A thin sealing band runs along a stage and turns 90 degrees at each end to lie flat on an end plate. This part pinches that tail and gives the band its corner to turn round.

Take the corner as datum. The tail is 19 mm wide and 0.5 mm thick, of coated polyester, and runs away from the corner along the plate. The plate has two M4 threads, 11 and 22 mm from the corner, on the tail's centre line. The space between the parts above and below is 20.5 mm high.

At the tensioned end, an M4 jack screw lies parallel to the plate, its axis 4 mm above the band. It pushes toward the corner against this part with about 30 N, and its tip must not wander. The nearest face of the block that carries the screw comes within 30.5 mm of the corner. The same part serves all four band ends, so we need 240 a year. Expect some fine dust.

It is a small bar, 30 x 19 x 8 mm. The 19 mm matches the tail and leaves 1.5 mm of the available height. At 30 mm long it stops 0.5 mm short of the tensioning block's closest position.

The edge where the band turns has a 3 mm radius, so the band bends round it instead of creasing on a sharp corner. Two 4.5 mm holes take the M4 screws.

The far end has a 4.5 mm pocket, 2 mm deep, in the middle of the 8 mm thickness. That puts it on the jack screw's axis and keeps the tip in place, with 1.75 mm of metal on either side. Making the pocket in all four saves a second version.

Milled 6061 is ample for 30 N. Tumbling takes off burrs that could cut the band, and anodising follows.

The model, in build123d:

```python
"""Band clamp. The band turns round the edge at the origin and is pinched under z = 0; the jack screw stands in the far end."""

from build123d import *

CLEAR = {3: 3.4, 4: 4.5, 5: 5.5, 6: 6.6}
DECK_Z = 34
BLOCK_H = 36
SADDLE_Z, SADDLE_TOP = DECK_Z + BLOCK_H, 89
TAIL_W = SADDLE_TOP - SADDLE_Z
CLAMP_W, CLAMP_T, CLAMP_R, CLAMP_HOLES = 30, 8, 3, (11, 22)
DIMPLE = 2
FROM_X = (Align.MIN, Align.CENTER, Align.MIN)


def facing(way, points):
    """Places whose z axis points along way."""
    return [Plane(p, z_dir=way).location for p in points]


with BuildPart() as clamp:
    Box(CLAMP_W, TAIL_W, CLAMP_T, align=FROM_X)
    fillet(clamp.edges().filter_by(Axis.Y).group_by(Axis.X)[0].sort_by(Axis.Z)[0], CLAMP_R)
    with Locations([(u, 0) for u in CLAMP_HOLES]):
        Hole(CLEAR[4] / 2)
    with Locations(facing((1, 0, 0), [(CLAMP_W, 0, CLAMP_T / 2)])):
        Hole(CLEAR[4] / 2, DIMPLE)

result = clamp.part
```
